In a toy robot's battery bay, this contact takes up to 1 A from an AA cell's plus pip to a soldered lead. Heights are from the cell's axis, depths from the two plastic shoulders that face the cell. The shoulders stand 8.2 mm apart, and the pip, at least 1 mm high, passes between them. Behind them a groove, 1.2 to 1.7 mm deep in, is open below at -9 mm and closed at +3.2 mm. It is 10.3 mm wide at its mouth and 10.0 mm at its top. From there a slot 4 mm wide leads up through the roof, which ends at +8.7 mm. The lead is soldered between +13 and +18 mm. A spring at the cell's other end presses it on with 2 to 4.5 N. A reversed cell must not make contact. We need 100,000 a year.

One piece has to spring, hold itself and take solder, so I stamp it from 0.25 mm spring steel and nickel plate it. A progressive die suits the volume.

The plate is 10 mm wide and slides up the groove. A barb on each side makes it 10.7 mm wide near its foot, and bites into the plastic.

A tongue, 4 mm wide and 3.4 mm long, is cut free in the plate and bent out by 13 degrees. Its tip stands 0.8 mm in front of the plate, still 0.5 mm behind the shoulders. The pip reaches it, and the flat end of a reversed cell doesn't. The cut and the bend start below the straight 3.4 mm, so the lever from tip to root is 3.84 mm. At 4.5 N the bending stress is 4.5 × 3.84 / 0.0417 = about 415 MPa, which hardened spring steel bears.

A 3 mm tag passes up through the slot. Its 1.2 mm hole for the lead lies 15 mm above the cell's axis, well clear of the plastic roof.

The part in build123d (millimetres):

```python
"""Plus contact.

The origin is the middle of the plate's foot, on its back: 7.5 below the cell's axis and 1.55 behind the shoulders' faces.
y points up, z toward the cell.
"""

from math import copysign, cos, radians, sin
from build123d import *

CONTACT_THICK = 0.25
CONTACT_WIDTH = 10
CONTACT_HEIGHT = 10.7
LEAF_WIDTH = 7
LEAF_ROOT = 0.1
LEAF_LENGTH = 10.6
LEAF_ANGLE = 3
LEAF_RADIUS = 1
LEAF_K = 0.5
TONGUE_WIDTH = 4
TONGUE_ROOT = 4.3
TONGUE_LENGTH = 3.4
TONGUE_ANGLE = 13
TONGUE_GAP = 0.6
TAG_WIDTH, TAG_LENGTH, TAG_HOLE_D, CONTACT_CORNER, BARB, BARB_FOOT, BARB_LENGTH = 3, 13.3, 1.2, 0.4, 0.35, 1, 1.2
TONGUE_BEND, TAG_Y = radians(TONGUE_ANGLE) * (LEAF_RADIUS + LEAF_K * CONTACT_THICK), CONTACT_HEIGHT + TAG_LENGTH - TAG_WIDTH / 2
tongues = [0]
leaves = []

poles, middle = tongues + leaves, CONTACT_THICK + LEAF_RADIUS
half = (CONTACT_WIDTH + max(poles) - min(poles)) / 2
with BuildPart() as plate:
    with BuildSketch():
        Rectangle(2 * half, CONTACT_HEIGHT, align=(Align.CENTER, Align.MIN))
        if len(poles) == 1:
            Rectangle(TAG_WIDTH, CONTACT_HEIGHT + TAG_LENGTH, align=(Align.CENTER, Align.MIN))
            with Locations((0, TAG_Y)):
                Circle(TAG_HOLE_D / 2, mode=Mode.SUBTRACT)
        fillet(vertices().filter_by(lambda v: abs(v.X) > 1), CONTACT_CORNER)
        Polygon((-half - BARB, BARB_FOOT), (half + BARB, BARB_FOOT), (half, BARB_FOOT + BARB_LENGTH), (-half, BARB_FOOT + BARB_LENGTH), align=None)
        for x in tongues:
            with Locations((x, TONGUE_ROOT - 0.3)):
                Rectangle(TONGUE_WIDTH + 2 * TONGUE_GAP, 0.3 + TONGUE_BEND + TONGUE_LENGTH + TONGUE_GAP, align=(Align.CENTER, Align.MIN), mode=Mode.SUBTRACT)
    extrude(amount=CONTACT_THICK)
    strips = [(x, TONGUE_ROOT, TONGUE_ANGLE, TONGUE_ANGLE, TONGUE_LENGTH, TONGUE_WIDTH) for x in tongues] + [(x, -LEAF_ROOT, LEAF_ANGLE - 180, LEAF_ANGLE, LEAF_LENGTH, LEAF_WIDTH) for x in leaves]
    for x, root, bend, rise, length, width in strips:
        with BuildSketch(Plane.YZ.offset(x)):
            with BuildLine():
                way, back = Vector(cos(radians(rise)), sin(radians(rise))) * length, root - copysign(0.5, bend)
                inner, outer = (CenterArc((root, middle), r, 270, bend) for r in (LEAF_RADIUS, middle))
                Polyline(inner @ 1, inner @ 1 + way, outer @ 1 + way, outer @ 1)
                Polyline(inner @ 0, (back, CONTACT_THICK), (back, 0), outer @ 0)
            make_face()
        extrude(amount=width / 2, both=True)

result = plate.part
```
